Four uprights form the corners of a weatherproof equipment tower on an outdoor robot, and carry a roof with a camera head, about 22 kg in all. Each stands between a deck and a roof plate 257.6 mm above it, and is held by an M5 screw on its axis at both ends; thumb screws M5 for a removable side panel enter from the side 20 mm from each end, and M4 screws with a sealing patch, for a fixed wall, enter from the front or rear 47 mm from each end. Sheet frames are welded between neighbouring uprights to square the tower, and 600 uprights are needed a year.

The load is small: even on one post, 22 kg is only 216 N. Threads and welding decide the design. I use solid 19.05 mm square bar in 6061, which welds well, gives flat faces for the frames, and has metal for a screw from any side. A tube would need inserts at all six places.

The bar is sawn to 257.6 mm and tapped M5, 10 deep, in both ends. With its drill point that hole reaches 13.3 mm, and the side thread 20 mm from the end begins at 17.5, so they stay 4.2 mm apart. The M4 threads cross in the other direction at 47 mm, clear of both.

The M4 cross threads run right through. They are simpler to tap than blind holes, and the patch on their screws seals them. The pattern is the same from both ends, so a post can't be fitted upside down.

The M5 side threads can't do the same. A thumb screw that comes out at every service can't keep a patch, so rain would creep into the tower along all eight of them. They are blind from the outer face, tapped 12 mm deep and drilled 14 for a screw that reaches 10.1 mm in; the drill's point ends at 15.3 and leaves 3.8 mm of metal.

That gives each post an outer face. One part still serves all four corners, as long as the two posts on the robot's right, the tower's -x side, are turned half round on their axis; the M4 threads suit either way. I ask the tower's designer to set them so in the layout and in the welding jig, since a post welded in the wrong way round has no thread for the thumb screws.

The model, in CadQuery:

```python
"""Post."""

import math
import cadquery as cq


def tan(degrees):
    return math.tan(math.radians(degrees))


UP = (0, 0, 1)
DOWN = (0, 0, -1)
LEFT = (-1, 0, 0)
T19 = 1.9
T95 = 9.53
BAR = 19.05  # 3/4 inch square bar
PITCH = {2: 0.4, 3: 0.5, 4: 0.7, 5: 0.8, 6: 1, 8: 1.25, 16: 1}  # coarse threads, except M16 x 1, which is fine
DECK_TOP = 381
ROOF = 650
POST_L = ROOF - T19 - T95 - DECK_TOP
KNOB_ZS, WALL_SCREW_ZS = (20, POST_L - 20), (47, POST_L - 47)


def pilot(d, depth):
    """Diameter and full depth of the drilled hole under a blind hole."""
    return round(d - PITCH[d] + 0.01, 1), depth + math.ceil(2.5 * PITCH[d] * 2) / 2


def tapped(at, into, d, depth):
    """The cutter for a blind tapped hole."""
    r, lead = d / 2, -2
    pilot_d, pilot_depth = pilot(d, depth)
    cutter = (
        cq.Workplane("XZ")
        .polyline([
            (0, lead),
            (r, lead),
            (r, depth),
            (pilot_d / 2, depth),
            (pilot_d / 2, pilot_depth),
            (0, pilot_depth + pilot_d / 2 / tan(59)),
        ])
        .close()
        .revolve(360, (0, 0, 0), (0, 1, 0))
    )
    return cq.Workplane(obj=cutter.val().moved(cq.Plane(origin=at, normal=into).location))


POST_HOLES = ([tapped((0, 0, 0), UP, 5, 10), tapped((0, 0, POST_L), DOWN, 5, 10)]
              + [tapped((BAR / 2, 0, z), LEFT, 5, 12) for z in KNOB_ZS])  # blind from the outer face, +x, to keep rain out


def make_post():
    post = cq.Workplane("XY").rect(BAR, BAR).extrude(POST_L)
    for hole in POST_HOLES:
        post = post.cut(hole)
    wall_screws = (
        cq.Workplane("XZ")
        .pushPoints([(0, z) for z in WALL_SCREW_ZS])
        .circle(4 / 2)
        .extrude(BAR, both=True)
    )
    return post.cut(wall_screws)


result = make_post()
```
